A depth camera looks out at the waist of our delivery robot, between two lengths of light band. Please design its cover, 3,000 a year.

Origin on the lens axis, at the floor of the groove that the cover stands on; forward is plus. The camera's main lens is 11 mm across and ends at 3. Its two infrared eyes, 8 mm across, sit 20 mm to each side and end at −4; they must see out too, but shouldn't be seen. A glass window, 18 mm across and 1 mm thick, protects the main lens.

The light bands are 24 mm high and begin 45.3 mm to each side. Above and below, the doors are cut to suit you, up to 50 mm in all. Two rubber grommets, bore 3 mm, sit 35 mm to each side in a 2.5 mm wall behind the groove's floor. The cover must pull off by hand for service and withstand wiping and knocks.

The two infrared eyes decide the material: black polycarbonate in a grade that passes infrared hides them and needs no holes. Only the main lens gets an opening, 14 mm wide.

The cover is a hollow shell with 2.5 mm walls, 7 mm deep, which leaves 4 mm between lens and glass. It is 90 mm wide and 42 mm high. Its ends narrow to the height of the light band, so the band seems to run into it. A raised ring 1.2 mm high surrounds the glass, which lies 0.2 mm below its edge and so is spared most scratches.

Two 3.2 mm pegs with tapered tips push into the grommets and grip by their slight oversize. No screw shows, and a pull frees it. Sides with 5° of draft let it be injection moulded in a plain two-part mould.

The model, in build123d:

```python
"""Camera bezel, drawn in the robot's coordinates: z is up, forward is -y, and the brief's origin lies at (0, -177, 652)."""

import math
from build123d import *

THIN = 2.5  # wall
DRAFT = 1
SIDES = (1, -1)
BODY_ROWS = [
    (356, 233, 233, 233, 2), (376, 231, 225, 229, 2.1), (400, 227, 214, 222, 2.35), (430, 221, 202, 213, 2.75),
    (470, 212, 191, 202, 3.5), (520, 201, 184, 191, 4.8), (580, 192, 181, 182, 6.5), (652, 189, 180, 179, 8),
    (730, 193, 180, 181, 8.2), (810, 199, 181, 185, 8), (890, 205, 182, 189, 7.8), (970, 211, 183, 193, 7.6),
]
BAND_Z = 652
BAND_H = 24
BAND_DEPTH = 3
BEZEL_W, BEZEL_H, BEZEL_FLAT, BEZEL_Y, LENS_D = 90, 42, 30, -184, 14
PEG_X = 35
PEG_D = 3.2


def tan(degrees):
    return math.tan(math.radians(degrees))


def facing(y, way=1):
    """A plane across the robot at y that looks to the rear (1) or the front (-1); its second axis is up."""
    return Plane((0, y, 0), x_dir=(-way, 0, 0), z_dir=(0, way, 0))


def rod(at, way, d, length, draft=0):
    """A cylinder from a point along a direction; with draft it grows on its way."""
    plane = Plane(at, z_dir=way)
    return Solid.make_cone(d / 2, d / 2 + length * tan(draft), length, plane) if draft else Solid.make_cylinder(d / 2, length, plane)


def outline(corners):
    """A face through corners (x, y) or (x, y, radius)."""
    if sum(a[0] * b[1] - a[1] * b[0] for a, b in zip(corners, [*corners[1:], corners[0]])) < 0:
        corners = corners[::-1]
    with BuildSketch() as sketch:
        Polygon(*[c[:2] for c in corners], align=None)
        for x, y, radius in (c for c in corners if len(c) == 3 and c[2]):
            fillet(sketch.vertices().sort_by_distance((x, y, 0))[0], radius)
    return sketch.sketch.face()


def both_sides(corners):
    """A right half outline, listed from one end to the other, and its mirror image."""
    return [*corners, *[(-c[0], *c[1:]) for c in reversed(corners) if c[0]]]


def prism(plane, corners, depth, taper=0):
    with BuildPart() as part:
        with BuildSketch(plane):
            add(outline(corners))
        extrude(amount=depth, taper=taper)
    return part.part.solid()


def skin_depth(z, x=None, y=None):
    """How far the skin lies from the middle: to the front at x, or to the side at y."""
    low, high = next((a, b) for a, b in zip(BODY_ROWS, BODY_ROWS[1:]) if z <= b[0])
    half, front, _, n = (a + (b - a) * (z - low[0]) / (high[0] - low[0]) for a, b in zip(low[1:], high[1:]))
    return front * (1 - abs(x / half) ** n) ** (1 / n) if y is None else half * (1 - abs(y / front) ** n) ** (1 / n)


def bezel_outline(grow=0):
    corners = [(BEZEL_FLAT / 2, BEZEL_H / 2 + grow, 40), (BEZEL_W / 2 + grow, BAND_H / 2 + grow * 0.7, 4 + grow)]
    return both_sides([(x, BAND_Z - z, r) for x, z, r in corners] + [(x, BAND_Z + z, r) for x, z, r in reversed(corners)])


BAND_FLOOR_Y = BAND_DEPTH - skin_depth(BAND_Z, x=0)

with BuildPart() as bezel:
    add(prism(facing(BAND_FLOOR_Y - 0.05, -1), bezel_outline(), BAND_FLOOR_Y - BEZEL_Y, 5))
    add(prism(facing(BAND_FLOOR_Y, -1), bezel_outline(-2.5), BAND_FLOOR_Y - BEZEL_Y - THIN, 5), mode=Mode.SUBTRACT)
    add(rod((0, BEZEL_Y, BAND_Z), (0, -1, 0), LENS_D + 14, 1.2, -45))
    add(rod((0, BEZEL_Y, BAND_Z), (0, -1, 0), LENS_D + 4.2, 2), mode=Mode.SUBTRACT)
    add(rod((0, BAND_FLOOR_Y, BAND_Z), (0, -1, 0), LENS_D, 20), mode=Mode.SUBTRACT)
    for s in SIDES:  # pegs for the two grommets, each with a tapered tip
        add([rod((s * PEG_X, BAND_FLOOR_Y + 4, BAND_Z), (0, -1, 0), PEG_D, 9, DRAFT * 0.6), rod((s * PEG_X, BAND_FLOOR_Y + 4, BAND_Z), (0, 1, 0), PEG_D, 1.5, -25)])

result = bezel.part
```
